Six M10 cap screws clamp a robot's cast aluminium arm to its elbow reducer, and the joint holds by friction alone. Something must keep the screw heads from sinking into the casting.

- Each screw is tightened to 35 kN. Its head is 16 mm across.
- The casting should see no more than 150 MPa.
- The heads lie in a flat-bottomed recess, 106 mm across.
- From the recess's centre, the screws are at a radius of 43 mm, at 0°, ±28°, 180° and 180° ± 28°. Their holes are 11 mm.
- A grease nipple stands at the centre and must stay within reach of a grease gun.
- The joint swings all day and is seldom undone; 500 sets a year.

A bare head would press with 35,000 N on 106 mm², or 330 MPa, which is more than twice the limit. A 5 mm steel plate spreads the load at about 30° to some 270 mm², and the pressure drops to about 130 MPa.

Six loose washers wide enough to do this would overlap, since neighbouring screws are only 21 mm apart. One ring serves all six and cannot turn with a screw. C45 is hard enough to take the heads' 330 MPa itself. I laser cut it and black it against rust.

The outside is 105 mm, which leaves 0.5 mm all round in the recess. The 56 mm bore leaves the nipple clear, with 15 mm of metal inside the screw circle. The six holes are 11 mm, like those in the arm.

The part in CadQuery (millimetres):

```python
"""Elbow clamp ring."""

import math
import cadquery as cq


def polar(r, angle):
    return r * math.cos(math.radians(angle)), r * math.sin(math.radians(angle))


CLEAR = {3: 3.4, 4: 4.5, 5: 5.5, 6: 6.6, 8: 9, 10: 11, 12: 13.5, 16: 18}
carrier = 108
out_bolt = 10
out_bolts = [polar(43, a + b) for a in (0, 180) for b in (-28, 0, 28)]
CLAMP_RING = 5  # steel under the carrier bolts' heads, which spreads their preload on the aluminium hubs

circle = 2 * math.hypot(*out_bolts[0])

result = (
    cq.Workplane("XY")
    .circle((carrier - 3) / 2)
    .circle((circle - 3 * out_bolt) / 2)
    .pushPoints(out_bolts)
    .circle(CLEAR[out_bolt] / 2)
    .extrude(CLAMP_RING)
)
```
